- Fixed air connection between a floating suction head and a removable dust box in a robot vacuum.
- Datum: the centre of the air passage, an oblong 56 mm wide and 11 mm high.
- Front: a soft bellows with a 3 mm long cuff is glued on. The cuff's inside is 2.06 mm larger than the passage all round.
- Rear: a foam ring, 5 mm wide round the passage, is glued on and pressed by the box.
- Sides: two posts with vertical grooves, 2.4 mm wide, whose bottoms are 37.8 mm from the centre. Draft narrows them to 1.95 mm at the floor, where their bottoms are 37.6 mm from the centre.
- Below: the chassis floor, 15.5 mm down, and 1.2 mm deeper within 34.5 mm to either side of the centre. Above: the flange of an air duct, 16 mm up, fitted later.
- Suction up to 3,000 Pa; dust and grit pass through.
- No room for screws.
- 100,000 a year.

With no room for screws, the neighbours must hold the port. I make it a flat plate 75 mm wide and 1.8 mm thick that slides down the two grooves. Two legs, 6 mm wide, stand on the floor. The plate's upper edge ends 0.05 mm below the duct's flange, so the duct locks it in when fitted.

The plate gives the foam ring a flat land all round. On the other face a 3 mm spigot carries the bellows. Its wall is about 2 mm thick and follows the passage, leaving 0.03 mm a side for glue at its root.

Loads are small: 3,000 Pa on the 590 mm² passage is 1.8 N. ABS is stiff enough and takes glue well. The mould opens along the passage, so plate, spigot and hole need no slides. The gate is on the lower edge between the legs, away from both glued faces and clear of the floor; on the upper edge its scar would meet the duct's flange.

The model, in build123d:

```python
"""Dirt port, drawn upside down where it sits in the robot: +z is down and +x is to the front. The passage's centre is at y = 0, z = 50.5, and the plate's rear face at x = -60.2."""

from math import acos, atan2, cos, degrees, hypot, radians, sin
from build123d import *

def polar(r, angle, at=(0, 0)):
    return at[0] + r * cos(radians(angle)), at[1] + r * sin(radians(angle))


def heading(a, b):
    return degrees(atan2(b[1] - a[1], b[0] - a[0]))


DRAFT = 0.6
WALL = 3
BELLY_Z = 69
HEAD_WALL = 2
THROAT_Y = 28
THROAT_Z = 50.5
THROAT_H = 11
CUFF_L = 3
PORT_Y = 37.5
PORT_T = 1.8
DUCT_X = -60.2
DUCT_Z = (24, 31)
DUCT_SEAL_W = 4
END = Plane.YZ  # y and z as they are; extrudes toward +x


def upward(wire):
    face = Face(wire)
    return face if face.normal_at().Z > 0 else -face


def outline(*corners):
    """A polygon through (x, y) or (x, y, corner radius)."""
    face = upward(Wire.make_polygon([c[:2] for c in corners]))
    for x, y, r in (c for c in corners if len(c) == 3 and c[2]):
        face = face.fillet_2d(r, [face.vertices().sort_by_distance((x, y, 0))[0]])
    return face


def oblong(x0, x1, y0, y1, r=0, grow=0):
    x0, x1, y0, y1 = min(x0, x1) - grow, max(x0, x1) + grow, min(y0, y1) - grow, max(y0, y1) + grow
    return outline((x0, y0, r), (x1, y0, r), (x1, y1, r), (x0, y1, r))


def path(*steps):
    """A closed outline: a point is reached by a line, a pair (through, to) by an arc."""
    edges, here = [], steps[0]
    for step in (*steps[1:], steps[0]):
        arc = isinstance(step[0], tuple)
        to = step[1] if arc else step
        if hypot(to[0] - here[0], to[1] - here[1]) > 1e-6:
            edges.append(Edge.make_three_point_arc(here, step[0], to) if arc else Edge.make_line(here, to))
        here = to
    return upward(Wire(edges))


def belt(*circles, grow=0):
    """The outline that a belt makes counter-clockwise round circles (x, y, r); a negative r is a hollow."""
    circles = [(x, y, r + grow) for x, y, r in circles]
    normals = [heading(a, b) - degrees(acos((a[2] - b[2]) / hypot(b[0] - a[0], b[1] - a[1]))) for a, b in zip(circles, circles[1:] + circles[:1])]
    steps = []
    for k, (x, y, r) in enumerate(circles):
        turn = (normals[k] - normals[k - 1]) % 360 - 360 * (r < 0)
        steps += [polar(r, normals[k - 1], (x, y)), (polar(r, normals[k - 1] + turn / 2, (x, y)), polar(r, normals[k], (x, y)))]
    return path(*steps)


def slot(a, b, width):
    return belt((*a, width / 2), (*b, width / 2))


def rounded(solid, z, radius):
    """With its edges at the height z rounded."""
    return solid.fillet(radius, solid.edges().filter_by_position(Axis.Z, z - 0.01, z + 0.01))


def prisms(sketches, z0, z1, draft=0, on=Plane.XY, radius=0):
    """Extrusions from z0 to z1 that narrow by the draft on their way, and end in a rounded edge if there is a radius."""
    out = []
    for face in (f for s in (sketches if isinstance(sketches, list) else [sketches]) for f in s.faces()):
        solid = Solid.extrude(Pos(0, 0, z0) * face, (0, 0, z1 - z0))
        if draft:
            sides = [f for f in solid.faces() if abs(f.normal_at().Z) < 0.5]
            solid = solid.draft(sides, Plane((0, 0, z0), z_dir=(0, 0, 1 if z1 > z0 else -1)), draft)
        out.append(on.location * (rounded(solid, z1, radius) if radius else solid))
    return out


def clipped(solids, within):
    return solids if within is None else [s for solid in solids for s in (solid & within).solids()]


def pad(sketches, z0, z1, draft=DRAFT, on=Plane.XY, within=None, radius=0):
    """Drawn at its root z0."""
    add(clipped(prisms(sketches, z0, z1, draft, on, radius), within))


def pocket(sketches, z0, z1, draft=DRAFT, on=Plane.XY, within=None, radius=0):
    """Drawn at its mouth z0."""
    add(clipped(prisms(sketches, z0, z1, draft, on, radius), within), mode=Mode.SUBTRACT)


def throat(grow):
    return slot((THROAT_H / 2 - THROAT_Y, THROAT_Z), (THROAT_Y - THROAT_H / 2, THROAT_Z), THROAT_H + 2 * grow)


PORT_X = DUCT_X + PORT_T

with BuildPart() as port:  # its legs stand on the chassis' floor, and the fan's duct keeps it in its grooves
    low, high, leg = DUCT_Z[1] + DUCT_SEAL_W - 0.45, BELLY_Z - WALL, PORT_Y - 6
    pad(oblong(-PORT_Y, PORT_Y, low, high, 1) - oblong(-leg, leg, high - 4, high + 2, 1), DUCT_X, PORT_X, 0, END)
    pad(throat(HEAD_WALL + 0.03), PORT_X, PORT_X + CUFF_L, on=END)
    pocket(throat(0), DUCT_X, PORT_X + CUFF_L, on=END)

result = port.part
```
